- Purpose: the moving half of a ball joint on a car's stabilizer link; it bolts the joint to a bracket.
- Datum: ball centre, z toward the thread.
- Seat: plastic socket for a 20 mm ball, reaching 27 degrees past the equator toward the thread.
- Housing: 18.5 mm mouth from z 6.6 to 7.7, then a flare of 33.8 degrees a side to z 10.4. The stud enters from behind, thread first, and must tilt 22 degrees.
- Boot: bead of 12.9 mm bore between z 15.6 and 20.5, under a wire ring.
- Bracket: mild steel, 4 to 7 mm thick, face at z 23.5, hole 10.2 to 10.5 mm. Nut M10 x 1.25, 10 mm high, 55 N m, reached from the nut side only.
- Load: 3.5 kN across the ball's centre, 800,000 reversals.
- Road salt; 200,000 a year.

Bending governs. The neck tapers toward the ball at 11.8 degrees, so it lies on the flare at full tilt. Where it is worst loaded it is 11.3 mm across: 3.5 kN x 10.4 mm / 141 mm3 = 258 MPa. The 13.5 mm boot recess sees about the same, 262 MPa. Both get 3 mm fillets, and the steel is 42CrMo4, quenched and tempered.

The flange is 16.5 mm, to pass the mouth with 1 mm a side, and takes the moment that the 9.1 mm shank could not. A 16.2 mm collar keeps the boot's bead in its recess.

The thread runs to 20 mm beyond the flange, enough for the thickest bracket and the nut. A hex socket 5.1 mm across flats and 4.5 mm deep in the tip lets a 5 mm key hold the stud.

The blank is cold headed with its socket, the thread rolled, the profile turned and the ball ground after hardening. Zinc flake protects the rest. The ball's flat pole leaves room for grease.

The part in FreeCAD (millimetres):

```python
"""Ball stud."""

import FreeCAD as App
import Part
from FreeCAD import Vector
from math import cos, pi, sin, sqrt, tan

BALL_D, POLE_Z = 20, -8.5  # the flat pole carries grease into the seat
WAIST_D, NECK_D, NECK_Z, NECK_FILLET = 10.5, 13, 14.5, 3  # the neck tapers toward the ball to clear the seat
WAIST_Z = sqrt(BALL_D**2 - WAIST_D**2) / 2
COLLAR_D, COLLAR_Z, COLLAR_ROUND = 16.2, 15, 0.3  # keeps the boot's small bead and its ring behind the flange
FLANGE_D, FLANGE_Z, FACE_Z, FLANGE_ROUND = 16.5, 20.5, 23.5, 0.25  # stays seated with the nut tightened to 55 N m
RECESS_D, RECESS_Z, ROOT_FILLET, FLANGE_FILLET = 13.5, 15.6, 1.5, 3  # the wide fillet lies where the stud bends most
FLOOR_FROM = RECESS_Z + sqrt(ROOT_FILLET**2 - (ROOT_FILLET - (COLLAR_D - RECESS_D) / 2)**2)
FLOOR_TO = FLANGE_Z - sqrt(FLANGE_FILLET**2 - (FLANGE_FILLET - (FLANGE_D - RECESS_D) / 2)**2)
THREAD_D = 10
THREAD_Z = 25.4
TIP_Z = 43.5
TIP_CHAMFER = 1
SHANK_D, SHANK_FILLET = 9.1, 0.5  # the blank of a 6g thread, with room for its coat; the fillet clears a 10.2 hole
KEY_AF, KEY_DEPTH = 5.1, 4.5  # socket for a 5 mm ISO 2936 hex key


def at(diameter, z):
    return Vector(diameter / 2, 0, z)


def arc(centre, start, end):
    """Start, middle and end of the shorter arc about centre."""
    middle = (start - centre) + (end - centre)
    return start, centre + middle.normalize() * start.distanceToPoint(centre), end


def fillet(before, corner, after, radius):
    """Arc that rounds the corner between two straight lines."""
    a = (before - corner).normalize()
    b = (after - corner).normalize()
    half = a.getAngle(b) / 2
    centre = corner + (a + b).normalize() * (radius / sin(half))
    reach = radius / tan(half)
    return arc(centre, corner + a * reach, corner + b * reach)


root = at(WAIST_D, WAIST_Z)
neck = at(NECK_D, NECK_Z)
collar = at(COLLAR_D, COLLAR_Z), at(COLLAR_D, RECESS_Z)
flange = at(FLANGE_D, FACE_Z)
shank = at(SHANK_D, FACE_Z)

# the neck's fillet touches the ball and the taper
along = (neck - root).normalize()
outward = Vector(along.z, 0, -along.x)
offset = root + outward * NECK_FILLET
reach = offset.dot(along)
neck_centre = offset + along * (
    sqrt(reach**2 - offset.dot(offset) + (BALL_D / 2 + NECK_FILLET)**2) - reach
)
on_ball = neck_centre * (BALL_D / 2 / (BALL_D / 2 + NECK_FILLET))
on_neck = neck_centre - outward * NECK_FILLET

# the collar's upper round touches its side and the recess
recess_centre = at(RECESS_D + 2 * ROOT_FILLET, FLOOR_FROM)
round_x = COLLAR_D / 2 - COLLAR_ROUND
round_z = FLOOR_FROM - sqrt((ROOT_FILLET + COLLAR_ROUND)**2 - (recess_centre.x - round_x)**2)
round_centre = Vector(round_x, 0, round_z)
on_recess = recess_centre + (round_centre - recess_centre) * (ROOT_FILLET / (ROOT_FILLET + COLLAR_ROUND))

# single points and arcs, joined by straight lines
outline = [
    arc(Vector(0, 0, 0), Vector(sqrt(BALL_D**2 / 4 - POLE_Z**2), 0, POLE_Z), on_ball),
    arc(neck_centre, on_ball, on_neck),
    fillet(root, neck, collar[0], ROOT_FILLET),
    fillet(neck, collar[0], collar[1], COLLAR_ROUND),
    arc(round_centre, at(COLLAR_D, round_z), on_recess),
    # the boot's recess, from the collar's edge to the flange's
    arc(recess_centre, on_recess, at(RECESS_D, FLOOR_FROM)),
    arc(at(RECESS_D + 2 * FLANGE_FILLET, FLOOR_TO), at(RECESS_D, FLOOR_TO), at(FLANGE_D, FLANGE_Z)),
    fillet(at(FLANGE_D, FLANGE_Z), flange, shank, FLANGE_ROUND),
    fillet(flange, shank, at(SHANK_D, THREAD_Z), SHANK_FILLET),
    (at(SHANK_D, THREAD_Z),),
    (at(THREAD_D, THREAD_Z),),
    (at(THREAD_D, TIP_Z - TIP_CHAMFER),),
    (at(THREAD_D - 2 * TIP_CHAMFER, TIP_Z),),
    (at(0, TIP_Z),),
    (at(0, POLE_Z),),
]

edges = []
for piece, following in zip(outline, outline[1:] + outline[:1]):
    if len(piece) == 3:
        edges.append(Part.Arc(*piece).toShape())
    if not piece[-1].isEqual(following[0], 1e-6):
        edges.append(Part.LineSegment(piece[-1], following[0]).toShape())

half = Part.Face(Part.Wire(edges))

stud = half.revolve(Vector(0, 0, 0), Vector(0, 0, 1), 360)

key_radius = KEY_AF / cos(pi / 6) / 2
hexagon = [
    Vector(key_radius * cos(i * pi / 3), key_radius * sin(i * pi / 3), TIP_Z)
    for i in range(6)
]
socket = Part.Face(Part.makePolygon(hexagon + hexagon[:1])).extrude(Vector(0, 0, -KEY_DEPTH))

result = stud.cut(socket)
Part.show(result)
```
